At the tip of a feeler, a sealed 6203 bearing is used bare as a roller that panels run over. Work out what holds it on.

Datum is the feeler's boss, 22 mm in diameter, that the bearing's inner ring stands on. The bearing has a 17 mm bore, is 12 wide, and its inner ring is 24.4 across. The boss has an M6 thread on its axis, for a 90 degree countersunk screw 20 long with a 13.4 mm head; 7 mm of it should engage. The outer ring has to turn freely, and the screw head mustn't stand out beyond the part, where it could catch a panel.

The load is about 230 N across the axis, at some 95 turns a minute, in wood dust. One per unit, so 300 a year.

The bearing's inner ring must be clamped, not just threaded on a screw. So this is a flanged bush: its body fills the bore and its flange presses the ring onto the boss.

The body is 16.97 in diameter, an easy fit in the 17 mm bore. It stops 0.3 mm short of the boss, so the screw's force goes through the ring and not past it. The flange is 22 across, like the boss, and stays inside the 24.4 mm ring, clear of the seals. It is 2 thick.

With 7 mm engaged, the screw's head ends 13 above the boss. The flange's top is at 14, so the head lies 1 mm below it in a 90 degree countersink. That cone also centres the bush. The piece is turned from free-cutting bar and blackened; the load is too small to ask for better steel.

CAD program (OpenSCAD, mm):

```openscad
// Lower roller bush.

$fn = 96;

THREAD = [1, 5, 6.6];  // M6: pitch, tapping hole, clearance hole
SUNK_HEAD = [13.44, 4];  // ISO 10642, M6: head, key
LOWER_BEARING = [17, 24.4, 40, 12];
BUSH_FLANGE = 2;
BUSH_LIP = 5;
BUSH_PLAY = 0.03;
BUSH_SHORT = 0.3;
ROLLER_SCREW_HEAD = 13;

// Carries a roller's inner ring; z = 0 under the flange.
module bush(bearing) {
    seat = bearing[0] - BUSH_PLAY;
    flange = bearing[0] + BUSH_LIP;
    mouth = SUNK_HEAD[0] + 2 * (bearing[3] + BUSH_FLANGE - ROLLER_SCREW_HEAD);
    end = BUSH_SHORT - bearing[3];
    hole = THREAD[2];

    rotate_extrude()
        polygon([
            [hole / 2, end],
            [(seat - 1) / 2, end],
            [seat / 2, end + 0.5],
            [seat / 2, 0],
            [flange / 2, 0],
            [flange / 2, BUSH_FLANGE],
            [mouth / 2, BUSH_FLANGE],
            [hole / 2, BUSH_FLANGE - (mouth - hole) / 2]
        ]);
}

bush(LOWER_BEARING);
```
